- Moving jaw of a gimbal's camera platform; it clamps a dovetail camera plate.
- Datum: platform centre, z = 0 at its underside. The jaw closes toward +y.
- The camera plate is 38 mm wide with 45° flanks and rests at z = 9. A fixed jaw holds its far side.
- The platform's front face is at y = −18.9. Under it a guide tongue, 12.9 mm wide, ends in the same plane and reaches down to z = −5.95.
- An M5 stud at x = 0, z = 5.3 passes through the jaw to a hand knob, which can press with 500 N.
- Two 2.5 mm guide pins at x = ±7.5, same height, carry springs that push the jaw open by 3.5 mm.
- Anodised neighbours, dry outdoor use.
- Quantity: 200 a year.

The knob pushes below the plate's flank, so the jaw has to lean on something lower still, or it tips and grips poorly. I extend it down to z = −5.5 and give it a heel, 12 mm wide and 0.6 mm proud, that bears on the tongue's end.

Levers from the heel at −4.75 then share out the force: (5.3 + 4.75) / (10.5 + 4.75) = 0.66. Two thirds of the 500 N reach the plate.

The jaw is 22 mm wide and 6.5 mm thick. At the row of three holes 10.9 mm of width is left, and the stress is 330 × 5.2 / 77 = 22 MPa, easy for 6061.

The stud's hole is 5.5 mm and the pins' holes are 2.8 mm, so the pins guide and the stud only pulls. It is milled from the gripping side, where flank and heel both lie, then faced off and anodised.

CAD program (OpenSCAD, mm):

```openscad
// Platform jaw.

$fn = 96;

M5_CLEAR = 5.5;
// for 38 mm Arca-Swiss plates, 45 degree flanks
DOVETAIL = 19.5;
DOVETAIL_LIP = 3;
JAW_H = 4.7;
JAW_T = 6.5;
PLATFORM_T = 9;

PLATFORM_STUD_Z = 5.3;
PLATFORM_PIN_X = 7.5;
JAW_HEEL = -5.5;
JAW_W = 22;

eps = 0.01;

// Section of a jaw whose 45 degree flank starts at root on the floor.
module dovetail_jaw(root, back, low, floor_z) {
    lip = root + sign(root - back) * DOVETAIL_LIP;
    polygon([
        [root, low],
        [root, floor_z],
        [lip, floor_z + DOVETAIL_LIP],
        [lip, floor_z + JAW_H],
        [back, floor_z + JAW_H],
        [back, low]
    ]);
}

// Hole through the jaw's thickness, along y.
module hole(d, x, z) {
    translate([x, -DOVETAIL + eps, z])
        rotate([90, 0, 0])
            cylinder(d = d, h = JAW_T + 2 * eps);
}

module platform_jaw() {
    difference() {
        union() {
            rotate([90, 0, 90])
                linear_extrude(JAW_W, center = true)
                    dovetail_jaw(-DOVETAIL, -DOVETAIL - JAW_T, JAW_HEEL, PLATFORM_T);

            // its heel bears low on the platform's tongue, so that two thirds of the screw's force reach the plate
            translate([-6, -DOVETAIL - eps, JAW_HEEL])
                cube([12, 0.6 + eps, 1.5]);
        }

        hole(M5_CLEAR, 0, PLATFORM_STUD_Z);
        for (side = [1, -1])
            hole(2.8, side * PLATFORM_PIN_X, PLATFORM_STUD_Z);
    }
}

platform_jaw();
```
